This is the top cover of a 33 g indoor toy quadcopter. It closes the body, four hollow arms and four gear pods; 200,000 a year. Datum: floor under the centre, x forward.

- Lower shell: flat joint at z = 17.5. Body from x = -31 to 27, 30 wide; pods on rotor axes at (±41, ±41).
- Screws from below, 1.4 x 6 thread-forming: head seats at z = 14.5 at (±30.7, ±30.7), 15.5 at (18.5, 0), 16.5 at (-26.5, 0). Locating rings, 3.2 bore and 1 high, surround the last two.
- Gears: 10 diameter, top at 20.2. Motor shafts, 6.15 inboard, reach 21.7.
- Motors: 6 diameter, top at 18.4; may rise 0.2. A 1 m/s bump throws each up with about 0.2 N.
- Propeller hubs: 5.6 diameter, underside at 23.3. Blades sweep 33.6 radius above z = 26.
- A battery latch rising at x = -16.5 must stop at z = 17.7.
- Board plugs reach 19.7, with a 30 mm aerial above.

The cover must be light and hold down, stop and locate several neighbours without extra parts. I mould it in ABS, with a 0.9 mm skin. Everything inside points down to the flat joint, so the mould opens straight and needs no slides.

- **Screws:** six bosses, about 3 mm across, have 1.12 mm pilots, 80 % of the thread's diameter. In the low arms the screws bite 3 mm. The two body bosses also enter the locating rings.
- **Pods:** an egg-shaped opening above each gear lets the drive spindle through and clears the motor shaft. It is 8 mm wide at the rotor, so the cowl still covers the rim of the 10 mm gear, except toward the motor.
- **Motors:** a small finger in each cowl ends at z = 18.6, which leaves the 0.2 mm of float.
- **Latch:** a 1.8 mm post ends at z = 17.7.
- **Shape:** the arms stay near z = 22 to 23, under the blades. The canopy rises to about 29 only near the centre, outside their sweep, and gives the aerial its room. Arm roots are blended at 2 mm radius.

The part in build123d (millimetres):

```python
"""Upper shell."""

import functools
import math
from build123d import *

ROTOR_SPACING = 82
ROTOR_RADIUS = ROTOR_SPACING / math.sqrt(2)
ROTORS = {"front left": (45, 81.5, -1), "rear left": (135, 53.5, 1), "rear right": (225, 85, -1), "front right": (315, 11.5, 1)}
SEAM = 17.5  # height of the joint between the shells
WALL = 0.9
COVE, RIB_COVE = 0.5, 0.25  # inside radii: between two walls, and at the root of a rib or boss
DRAFT = 1
RIB_DRAFT = 0.6
CANOPY = [
    (-32, 6.4, 5.5, 26.4, 2.8, 24.2, 2.0, 24.7),
    (-26, 8.9, 6.6, 27.0, 3.4, 25.2, 2.6, 26.0),
    (-19, 11.9, 7.8, 27.3, 4.4, 26.3, 3.6, 27.4),
    (-12, 14.3, 9.0, 27.4, 5.6, 27.2, 4.8, 28.5),
    (-5, 15.2, 10.0, 27.0, 7.1, 27.7, 6.3, 29.0),
    (3, 14.9, 10.4, 26.1, 8.2, 27.3, 7.5, 28.7),
    (11, 13.5, 9.8, 24.7, 7.8, 25.8, 7.1, 27.1),
    (17, 11.5, 8.3, 22.8, 6.6, 23.7, 6.0, 24.8),
    (22, 8.7, 6.6, 20.8, 5.4, 21.4, 4.8, 22.3),
    (27, 5.0, 4.4, 18.5, 3.9, 18.7, 3.5, 19.2),
]
NOSE, TAIL = CANOPY[-1][0], -31
TAIL_LEAN = 3
TAIL_COVE = [(-0.1, 1.3), (0.1, 0.6), (0.35, 0.27), (0.8, 0.02), (2, -0.4)]  # ahead of the tail's wall and in from the skin, in cove radii
RIDGE, SPINE_FOOT, SPINE_EDGE = 2, 3, 4  # the corners of a section; an arm has only the first
ROOT_BLEND = 2
ARM = [
    (-46, 7.4, 3.2, 23.2, 0.45), (-38, 5.6, 2.5, 22.4, 0.45), (-29, 4.5, 2.1, 22.0, 0.5), (-20, 3.7, 1.9, 21.9, 0.6),
    (-14, 3.7, 2.1, 22.0, 0.65), (-9, 4.7, 2.9, 22.2, 0.7), (-4, 6.1, 4.5, 22.4, 0.9), (0, 6.7, 5.1, 22.4, 0.9),
]
POD_LENGTH = 7
COWL_OPENING = (4.0, 2.7, -0.2, -5.6)  # both radii, both centres
RIB = 1.1
MOTOR_D, MOTOR_LENGTH, MOTOR_Z = 6, 15, 3.4
MOTOR_FLOAT = 0.2
MODULE = 0.3
PINION_TEETH, GEAR_TEETH = 9, 32
MOTOR_X = -MODULE * (PINION_TEETH + GEAR_TEETH) / 2
GEAR_Z, GEAR_WIDTH = 18.9, 1.1
HUB_TOP = 32
SHELL_SCREW_LENGTH = 6
PILOT_D = 1.12
BOSS_D = 3.0
TIP_ROOM = 0.55
ARM_SCREW_X = -14.5
ARM_SEAT = 14.5
BODY_SCREW_X = (18.5, -26.5)
BODY_BOSS_CORE = (5.2, 7.3)
STOP_X, STOP_Z, STOP_D = -16.5, SEAM + 0.2, 1.8  # a post in the canopy stops the battery latch before it is overbent
ARMS = [Rot(0, 0, arm) for arm, _, _ in ROTORS.values()]
PODS = [arm * Pos(ROTOR_RADIUS, 0) for arm in ARMS]
ARM_SCREWS = [(pod * Pos(ARM_SCREW_X, 0)).position for pod in PODS]
BODY_SCREWS = [Vector(x, 0) for x in BODY_SCREW_X]
UP = (Align.CENTER, Align.CENTER, Align.MIN)


def slope(degrees):
    return math.tan(math.radians(degrees))


def level(z):
    return Plane.XY.offset(z)


def egg(z, big, small, big_x=0, small_x=-POD_LENGTH):
    """Two circles on the x axis and their tangents."""
    turn = math.degrees(math.acos((small - big) / (big_x - small_x)))
    with BuildSketch(level(z)) as sketch:
        with BuildLine():
            outboard = CenterArc((big_x, 0), big, -turn, 2 * turn)
            inboard = CenterArc((small_x, 0), small, turn, 360 - 2 * turn)
            Line(outboard @ 1, inboard @ 0)
            Line(inboard @ 1, outboard @ 0)
        make_face()
    return sketch.sketch


def section(x, half, coves=()):
    """An outline across x from its right half: a round flank on three points, facets, and a crown on the last point. The corners named in coves are rounded."""
    points, across = [Vector(x, y, z) for y, z in half], lambda point: Vector(x, -point.Y, point.Z)
    curves = [Edge.make_bezier(*points[:3]), *map(Edge.make_line, points[2:-2], points[3:-1]), Edge.make_bezier(*points[-2:], across(points[-2]))]
    right, start = [], 0
    for corner, (curve, following) in enumerate(zip(curves, curves[1:]), RIDGE):
        reach = (corner in coves) * min(0.1 + COVE * slope((curve % 1).get_angle(following % 0) / 2), 0.45 * curve.length, 0.45 * following.length)
        end = 1 - reach / curve.length
        right.append(curve.trim(start, end))
        start = reach / following.length
        if reach:
            right.append(Edge.make_spline([curve @ end, following @ start], [curve % end, following % start]))
    edge, way = curves[-1] @ start, curves[-1] % start
    crown = Edge.make_bezier(edge, edge - way * edge.Y / way.Y, across(edge))
    return Face(Wire([*right, crown, *(curve.mirror(Plane.XZ) for curve in right[::-1]), Edge.make_line(across(points[0]), points[0])]))


def even(rows, count=15):
    """Rows at even steps of x, on smooth curves through the given ones: a loft through uneven sections ripples."""
    rates = [[(v - u) / (b[0] - a[0]) for u, v in zip(a, b)] for a, b in zip(rows, rows[1:])]
    slopes = [rates[0], *([(p + q) / 2 for p, q in zip(a, b)] for a, b in zip(rates, rates[1:])), rates[-1]]
    out = []
    for i in range(count):
        x = rows[0][0] + (rows[-1][0] - rows[0][0]) * i / (count - 1)
        k = max(k for k, row in enumerate(rows[:-1]) if row[0] <= x)
        h = rows[k + 1][0] - rows[k][0]
        t = (x - rows[k][0]) / h
        out.append([a + (b - a) * t * t * (3 - 2 * t) + h * t * (1 - t) * (p * (1 - t) - q * t) for a, b, p, q in zip(*rows[k:k + 2], *slopes[k:k + 2])])
    return out


def inset(rows, wall, side):
    """Half sections (x, points) moved inward by wall, square to the skin. side: +1 above the seam, -1 below."""
    out = []
    for i, (x, half) in enumerate(rows):
        (x0, before), (x1, after) = rows[max(i - 1, 0)], rows[min(i + 1, len(rows) - 1)]
        lines = []
        for k in range(len(half) - 1):
            along = (Vector(half[k + 1]) - Vector(half[k])).normalized()
            normal = Vector(-along.Y, along.X) * side
            drift = (Vector(after[k]) + Vector(after[k + 1]) - Vector(before[k]) - Vector(before[k + 1])) / (2 * (x1 - x0))
            lines.append((normal, normal.dot(Vector(half[k])) + wall * math.hypot(1, normal.dot(drift))))
        lines = [(Vector(0, 1), half[0][1] - side * wall), *lines, (Vector(1, 0), 0)]
        out.append((x, [((c * m.Y - d * n.Y) / n.cross(m).Z, (d * n.X - c * m.X) / n.cross(m).Z) for (n, c), (m, d) in zip(lines, lines[1:])]))
    return out


def skin(rows, wall, side, coves=()):
    """A smooth solid through half sections, less a wall."""
    with BuildPart() as body:
        loft([section(x, half, coves) for x, half in inset(rows, wall, side)])
    return body.part


def flank(width, y, z, side, knee=0.6):
    """Three points of a flank that starts just past the seam, with draft, and ends at (y, z)."""
    return [(width, SEAM - 0.5 * side), (width - min(0.06 * abs(z - SEAM), 0.2 * (width - y)), SEAM + knee * (z - SEAM)), (y, z)]


def trimmed(body, wall, side):
    """The body between its blunt nose and its leaning tail."""
    with BuildPart() as part:
        add(body)
        split(bisect_by=Plane((TAIL + wall, 0, SEAM), z_dir=(1, 0, -side * slope(TAIL_LEAN))))
        if wall:
            split(bisect_by=Plane((NOSE - wall, 0, SEAM), z_dir=(-1, 0, -side * slope(TAIL_LEAN))))
    return part.part


def tail_cove(rows, wall, side, coves):
    """The ring that fills the inside corner between the skin and the tail's leaning wall."""
    with BuildPart() as rounded:
        outlines = []
        for ahead, inward in TAIL_COVE:
            x, ((x0, rear), (x1, front)) = TAIL + wall + ahead * COVE, inset(rows, wall + inward * COVE, side)[:2]
            outlines.append(section(x, [[u + (v - u) * (x - x0) / (x1 - x0) for u, v in zip(p, q)] for p, q in zip(rear, front)], coves))
        loft(outlines, ruled=True)
    with BuildPart() as ring:
        with Locations((TAIL, 0, SEAM)):
            Box(2 * (x - TAIL), 30, 30)
        add(rounded.part, mode=Mode.SUBTRACT)
    hinge = Pos(TAIL + wall, 0, SEAM)
    return hinge * Rot(0, side * TAIL_LEAN, 0) * hinge.inverse() * ring.part


@functools.cache
def upper_body(wall):
    """Canopy, arm tops and pod cowls as one solid, less a wall."""
    canopy = [(x, [*flank(w, ry, rz, 1), (fy, fz), (sy, top - 0.3), (0, top + 0.3)]) for x, w, ry, rz, fy, fz, sy, top in even(CANOPY)]
    crest = [(x, [*flank(w, c, top - 0.05, 1, knee), (0, top + 0.05)]) for x, w, c, top, knee in even(ARM)]
    coves = {0: [SPINE_FOOT], WALL: [RIDGE, SPINE_EDGE]}.get(wall, [])  # the corners that are hollow, outside and inside
    with BuildSketch() as half_end:
        add(Plane.YZ.to_local_coords(section(*inset(crest, wall, 1)[-1], coves)))
        split(bisect_by=Plane.YZ, keep=Keep.BOTTOM)
    with BuildPart() as arm:
        add(skin(crest, wall, 1, coves))
        revolve(Plane.YZ * half_end.sketch, Axis.Z, 180)
    middle = trimmed(skin(canopy, wall, 1, coves), wall, 1)
    with BuildPart() as body:
        add(middle)
        if wall == WALL:
            add(tail_cove(canopy, wall, 1, coves), mode=Mode.SUBTRACT)
        with Locations(*PODS):
            add(arm.part)
        if not wall:
            split(bisect_by=level(SEAM - 0.3))
            roots = new_edges(middle, *(pod * arm.part for pod in PODS), combined=body.part)
            fillet([edge for edge in roots if edge.center().Z > SEAM], ROOT_BLEND)
    return body.part


def tapered_box(length, width, height, taper):
    """A box on z = 0 whose sides lean in by taper."""
    with BuildPart() as box:
        with BuildSketch():
            Rectangle(length, width)
        extrude(amount=height, taper=taper)
    return box.part


with BuildPart() as room:
    add(upper_body(WALL))
    # screw bosses
    with BuildSketch(level(SEAM - 2)):
        with Locations(*ARM_SCREWS, *BODY_SCREWS):
            Circle(BOSS_D / 2)
    extrude(amount=14, taper=-RIB_DRAFT, mode=Mode.SUBTRACT)
    fillet(room.edges(Select.NEW).filter_by_position(Axis.Z, SEAM, HUB_TOP), RIB_COVE)
    # the latch's stop
    with BuildSketch(level(STOP_Z)):
        with Locations((STOP_X, 0)):
            Circle(STOP_D / 2)
    extrude(amount=12, taper=-RIB_DRAFT, mode=Mode.SUBTRACT)
    fillet(room.edges(Select.NEW), RIB_COVE)
    # a finger in each cowl keeps the motor down
    with Locations(*PODS):
        with Locations((MOTOR_X - MOTOR_D / 2 + 0.1, 0, MOTOR_Z + MOTOR_LENGTH + MOTOR_FLOAT)):
            add(tapered_box(RIB, 2 * RIB, 5, -DRAFT), mode=Mode.SUBTRACT)
    fillet(room.edges(Select.NEW), RIB_COVE)
with BuildPart() as opening:
    extrude(egg(GEAR_Z + GEAR_WIDTH, *COWL_OPENING), amount=4)
with BuildPart() as shell:
    add(upper_body(0))
    add(room.part, mode=Mode.SUBTRACT)
    split(bisect_by=level(SEAM))
    # openings over gear and pinion
    with Locations(*PODS):
        add(opening.part, mode=Mode.SUBTRACT)
    with Locations(level(SEAM)):
        with Locations(*ARM_SCREWS):
            Cylinder(PILOT_D / 2, ARM_SEAT + SHELL_SCREW_LENGTH + TIP_ROOM - SEAM, align=UP, mode=Mode.SUBTRACT)
        for place, depth in zip(BODY_SCREWS, BODY_BOSS_CORE):
            with Locations(place):
                Cylinder(PILOT_D / 2, depth, align=UP, mode=Mode.SUBTRACT)

result = shell.part
```
